Close the underside of a cast tractor body against dust and fingers; mains parts are inside. 300 a year.

Datum: the body's front face, its centre line and its lower rim. The body is 190 mm wide and 355 mm long with 12 mm corners; behind, a grip 124 mm wide runs on to 387 mm. M4 threads lie at ±86 mm, at 29, 195 and 327 mm.

The axle crosses at 274 mm, 7.5 mm above the rim. It carries a gear of 23.8 mm radius about 45 mm left of centre, and 75 mm wheels, 9 mm wide, at ±80 mm. The track's cross straps pass 23 mm below the rim.

A circuit board is carried on the cover by four M3 standoffs at ±65 mm, at 18 and 84 mm. Welders lift the tractor by its edges.

The gear reaches 16.3 mm below the rim, and the straps begin at 23 mm, so a flat sheet won't do. I bend a trough across the 2 mm sheet with four bends. It is 17.5 mm deep, which leaves about 1.2 mm under the gear and 3.5 mm above the straps.

At the trough's ends the sheet is notched for the wheels. The notches start at ±74 mm, 1.5 mm from the wheels' inner faces, so the wheels themselves nearly close the trough.

The outline stays 2 mm inside the body and the grip. Holes of 5 mm for the M4 screws allow for the bends' tolerance; the board's holes are 3.4 mm. Galvanised sheet needs no paint. The lower rim is chamfered 0.3 mm where hands reach it. Laser cutting and a press brake need no special tool at this volume.

The board is fed with mains, and the cover's screws alone won't do as its earth: they are out when it is lowered with the board still plugged in. So the cover has a 4 mm hole for an M4 earth stud, pressed in flush from below, 10 mm left of centre and 127 mm from the front, straight under the body's earth screw.

I ask the wiring's designer for a green-and-yellow lead from the stud to that screw, as thick as the mains leads and 200 mm long. The screw lies 65 mm above the rim and the board's leads let the cover down by 100 mm, so 165 mm is the least. The lead is taken off at the stud, never at the screw, which also holds the mains earth.

CAD program (CadQuery, mm):

```python
"""Bottom cover. The body's front face lies at Y = -15; Z = 0 is the flat sheet's underside, 2 mm below the body's rim.
TREAD_Z, AXLE_Z and OUTPUT_Z are heights above the track's underside."""

import cadquery as cq
from math import pi, sqrt, tan

SIDES = (-1, 1)
CLEAR = {3: 3.4, 4: 4.5, 5: 5.5, 6: 6.6, 8: 8.5}
EDGE_BREAK = 0.3  # chamfer on cut edges that a hand meets, where a piece is too long to be tumbled
GAUGE = 160
RAIL_H = 10
GROOVE_H = 4
TREAD_Z, TREAD_W, WHEEL_D = RAIL_H - GROOVE_H, 9, 75
AXLE_Z = TREAD_Z + WHEEL_D / 2
SPUR_MODULE = 1.25
PINION_TEETH = 24
GEAR_TEETH = 36
OUTPUT_Y, OUTPUT_Z = 226, AXLE_Z + 18
AXLE_Y = OUTPUT_Y + sqrt((SPUR_MODULE * (PINION_TEETH + GEAR_TEETH) / 2) ** 2 - (OUTPUT_Z - AXLE_Z) ** 2)
BODY_W = 190
BODY_Y0 = -15
BODY_Y1 = 340
GRIP_W = 124
GRIP_Y1 = 372
COLUMN_X = 86
COLUMN_Y = (14, 80, 180, 312)
BOTTOM_SCREWS = [(s * COLUMN_X, y) for s in SIDES for y in (COLUMN_Y[0], *COLUMN_Y[2:])]
FLOOR_T, FLOOR_INSET, TROUGH_W, TROUGH_H, TROUGH_L = 2, 2, 24, 17.5, GAUGE - TREAD_W - 3
FLOOR_LINE = [(BODY_Y0, 0), (AXLE_Y - TROUGH_W / 2 - TROUGH_H, 0), (AXLE_Y - TROUGH_W / 2, -TROUGH_H), (AXLE_Y + TROUGH_W / 2, -TROUGH_H), (AXLE_Y + TROUGH_W / 2 + TROUGH_H, 0), (GRIP_Y1, 0)]
SPEED_BOARD = (140, 76)
SPEED_BOARD_Y = 36
SPEED_BOARD_HOLES = [(s * (SPEED_BOARD[0] / 2 - 5), t * (SPEED_BOARD[1] / 2 - 5)) for s in SIDES for t in SIDES]
EARTH_STUD_XY, EARTH_STUD_HOLE = (-10, 112), 4  # an M4 stud, pressed in flush from below, takes the lead to the body's earth


def slab(x0, y0, x1, y1, r):
    return (
        cq.Workplane("XY")
        .center((x0 + x1) / 2, (y0 + y1) / 2)
        .rect(x1 - x0, y1 - y0)
        .extrude(2 * TROUGH_H, both=True)
        .edges("|Z")
        .fillet(r)
    )


def discs(d, points):
    return cq.Workplane("XY").pushPoints(points).circle(d / 2).extrude(2 * TROUGH_H, both=True)


def floor_plan():
    plan = slab(FLOOR_INSET - BODY_W / 2, BODY_Y0 + FLOOR_INSET, BODY_W / 2 - FLOOR_INSET, BODY_Y1 - FLOOR_INSET, 10)
    plan = plan.union(slab(FLOOR_INSET - GRIP_W / 2, AXLE_Y, GRIP_W / 2 - FLOOR_INSET, GRIP_Y1 - FLOOR_INSET, 7))
    for s in SIDES:
        x = s * (TROUGH_L / 2 + 15)
        plan = plan.cut(slab(x - 15, AXLE_Y - WHEEL_D / 2 - 1, x + 15, AXLE_Y + WHEEL_D / 2 + 1, 1))
    return (
        plan.cut(discs(CLEAR[4] + 0.5, BOTTOM_SCREWS))
        .cut(discs(CLEAR[3], [(x, SPEED_BOARD_Y + y) for x, y in SPEED_BOARD_HOLES]))
        .cut(discs(EARTH_STUD_HOLE, [EARTH_STUD_XY]))
    )


def bends(*heights):
    """Picks the trough's bend edges at the given heights."""
    return lambda e: abs(e.Center().y - AXLE_Y) < TROUGH_W / 2 + TROUGH_H + FLOOR_T and any(abs(e.Center().z - z) < 0.01 for z in heights)


# the sheet's two sides meet each 45 degree bend a little before and after the floor line's corner
shift = [m * FLOOR_T / 2 * tan(pi / 8) for m in (0, -1, -1, 1, 1, 0)]
lower = [(y + d, z) for (y, z), d in zip(FLOOR_LINE, shift)]
upper = [(y - d, z + FLOOR_T) for (y, z), d in zip(FLOOR_LINE, shift)]

cover = (
    cq.Workplane("YZ")
    .polyline(lower + upper[::-1])
    .close()
    .extrude(BODY_W / 2, both=True)
    .edges("|X")
    .filter(bends(0, FLOOR_T - TROUGH_H))
    .fillet(FLOOR_T)  # inside of the bends
    .edges("|X")
    .filter(bends(FLOOR_T, -TROUGH_H))
    .fillet(2 * FLOOR_T)  # outside of the bends
    .intersect(floor_plan())
)
underside = cover.faces("|Z").filter(lambda f: abs(f.Center().z) < 0.1).vals()
rim = [e for f in underside for e in f.outerWire().Edges() if abs(e.Center().y - AXLE_Y) > WHEEL_D / 2 + 2]
cover = cover.newObject(rim).chamfer(EDGE_BREAK)

result = cover
```
